- Job: turns one outer wheel's axle in a sewer crawler's side drive. 800 a year.
- Datum: the gear room's inner wall, z = 0, z outward along the axle.
- Axle: 15 mm, ground, with a 17 mm shoulder at z = 8.5. A 3 x 3 x 6 key is centred at z = 5.25 and stands 1.2 mm proud. One tooth must be centred over the key.
- Mating gear: 46 teeth, module 1, 20 degrees, 45.5 mm away, toothed from z = 0.5 to 6. The ratio is 45:46.
- Bearings: one inner ring ends at z = 2 (15 mm bore, 19.2 mm outside); the next starts at z = 8.5 (17 mm bore, 22.8 mm outside). The gear sets their distance.
- Room: a fixed boss, 32 mm across, stands up to z = 2. The wall round the teeth has a radius of 24.4 mm. A plate lies at z = 6.5, with a 35 mm bore round the axle.
- Load: 5 N m peak, both ways, with shocks; greased.

The ratio and centre distance give 45 teeth of module 1. At 5 N m the tooth force is 5 / 0.0225 = 222 N. Over 5.5 mm of face that bends a tooth with about 222 / (5.5 x 0.40) = 100 MPa, so the face can stay narrow. Shocks and reversals call for hard flanks: 16MnCr5, turned from bar, hobbed, case-hardened, with a ground bore.

The fixed boss stands where the gear's body would be. A 33 mm recess, with its floor at z = 2.5, clears it by 0.5 mm all round and leaves a 3.5 mm web.

The hub runs from z = 2 to 8.5 and so spaces the bearings. Its ends are 19 and 21.5 mm across, which keeps them on the inner rings.

The bore is 0.02 mm under the axle and is shrunk on, so friction carries the torque. The 3 mm keyway times the teeth and backs the fit up.

The part in build123d (millimetres):

```python
"""Axle gear."""

import math
from build123d import *

LEAD, TIGHT = 0.4, 0.02  # lead-in chamfer of seats and shaft ends; interference of pressed pins, bushes and gears
MODULE = 1
BACKLASH = 0.08
AXLE_TEETH = 45
GEAR_FLOOR = 23.5
GEAR_W = 5.5
GEAR_BOSS = 0.5
WHEEL_INNER = (15, 28, 7)
WHEEL_GEAR, WHEEL_GEAR_BOSS_D = (25.5, 32), (19, 21.5)  # the ends of the gear's hub, which are the bearings' shoulders, counted like GEAR_FLOOR from the crawler's middle plane, and their diameters
WHEEL_NEST_D = 32
KEY_W = 3
KEY_HIGH = 1.4
UP = (0, 0, 1)
SIDES = (-1, 1)  # the two flanks of a tooth


def polar(r, degrees):
    return r * math.cos(math.radians(degrees)), r * math.sin(math.radians(degrees))


def tan(degrees):
    return math.tan(math.radians(degrees))


def belt(rounds, grow=0):
    """The outline that a taut belt takes anticlockwise round circles (x, y, radius); it passes inside a negative one."""
    rounds = [(Vector(x, y), r + grow) for x, y, r in rounds]
    normals = []
    for (a, ra), (b, rb) in zip(rounds, rounds[1:] + rounds[:1]):
        lean = math.acos(max(-1, min(1, round((ra - rb) / (b - a).length, 12))))
        normals.append(math.degrees(math.atan2((b - a).Y, (b - a).X) - lean))
    edges = []
    for k, (centre, r) in enumerate(rounds):
        after, r_after = rounds[(k + 1) % len(rounds)]
        turn = (normals[k] - normals[k - 1]) % 360 - (360 if r < 0 else 0)
        if r:
            edges.append(Edge.make_three_point_arc(*(centre + Vector(polar(r, normals[k - 1] + turn * t)) for t in (0, 0.5, 1))))
        start, end = centre + Vector(polar(r, normals[k])), after + Vector(polar(r_after, normals[k]))
        if (end - start).length > 1e-4:
            edges.append(Edge.make_line(start, end))
    return Face(Wire(edges))


def corners(points):
    """The circles that round off a polygon with the corners (x, y) or (x, y, radius), for belt."""
    points = [(Vector(*p[:2]), p[2] if len(p) > 2 else 0) for p in points]
    if sum(a.cross(b).Z for (a, _), (b, _) in zip(points, points[1:] + points[:1])) < 0:
        points.reverse()
    rounds = []
    for k, (at, r) in enumerate(points):
        back, on = ((points[j % len(points)][0] - at).normalized() for j in (k - 1, k + 1))
        centre = at + (back + on) * (r / abs(back.cross(on).Z)) if r else at
        rounds.append((centre.X, centre.Y, math.copysign(r, on.cross(back).Z)))
    return rounds


def oblong(x0, x1, y0, y1, r=0):
    return corners([(x0, y0, r), (x1, y0, r), (x1, y1, r), (x0, y1, r)])


def disc(d, x=0, y=0):
    return Face(Wire.make_circle(d / 2, Plane((x, y, 0))))


def pad(face, start, end, plane=Plane.XY, mode=Mode.ADD):
    """Extrudes a face that lies on the plane between two heights."""
    extrude(plane.offset(start) * face, amount=end - start, dir=plane.z_dir, mode=mode)


def pocket(face, start, end, plane=Plane.XY):
    pad(face, start, end, plane, Mode.SUBTRACT)


def half_section(*steps):
    """The face to revolve about z, from (diameter, z)."""
    return Face(Wire.make_polygon([(d / 2, 0, z) for d, z in steps]))


def holes(places, way, steps):
    """A stepped hole (diameter, depth) at each place; way points out of the metal."""
    tool = Solid.revolve(half_section((0, 0), *[(d, -deep) for d, deep in steps], (0, -steps[-1][1])), 360, Axis.Z)
    add([tool.moved(Plane(p, z_dir=way).location) for p in places], mode=Mode.SUBTRACT)


def seat(d, deep, start=0):
    return [(d + 2 * LEAD, start), (d, start + LEAD), (d, deep)]


def gear_outline(teeth, module=MODULE):
    """Involute teeth of 20 degrees, one of them on +x."""
    pitch = teeth * module / 2
    base, root, tip = pitch * math.cos(math.radians(20)), pitch - 1.25 * MODULE, pitch + MODULE

    def half(r):
        angle = math.acos(min(base / r, 1))
        return math.degrees((math.pi * module - 2 * BACKLASH) / 4 / pitch + tan(20) - math.radians(20) - math.tan(angle) + angle)

    radii = [root + (tip - root) * k / 4 for k in range(5)]
    edges = []
    for k in range(teeth):
        at, step = k * 360 / teeth, 360 / teeth
        rise, fall = ([Vector(polar(r, at + s * half(r))) for r in radii] for s in SIDES)
        edges += [Edge.make_spline(rise), Edge.make_line(rise[-1], fall[-1]), Edge.make_spline(fall[::-1]),
                  Edge.make_line(fall[0], Vector(polar(root, at + step - half(root))))]
    return Face(Wire(edges))


bore = WHEEL_INNER[0]
start = WHEEL_GEAR[0] - GEAR_FLOOR
end = WHEEL_GEAR[1] - GEAR_FLOOR
bosses = WHEEL_GEAR_BOSS_D
recess = WHEEL_NEST_D + 1

with BuildPart() as gear:
    pad(gear_outline(AXLE_TEETH), GEAR_BOSS, GEAR_BOSS + GEAR_W)
    if recess:
        pocket(disc(recess), GEAR_BOSS, start + GEAR_BOSS)
    pad(disc(bosses[0]), start, start + GEAR_BOSS)
    pad(disc(bosses[1]), GEAR_BOSS + GEAR_W, end)
    holes([(0, 0, end)], UP, seat(bore - TIGHT, end))
    pocket(belt(oblong(0, bore / 2 + KEY_HIGH, -KEY_W / 2, KEY_W / 2)), start, end)  # keyway, DIN 6885

result = gear.part
```
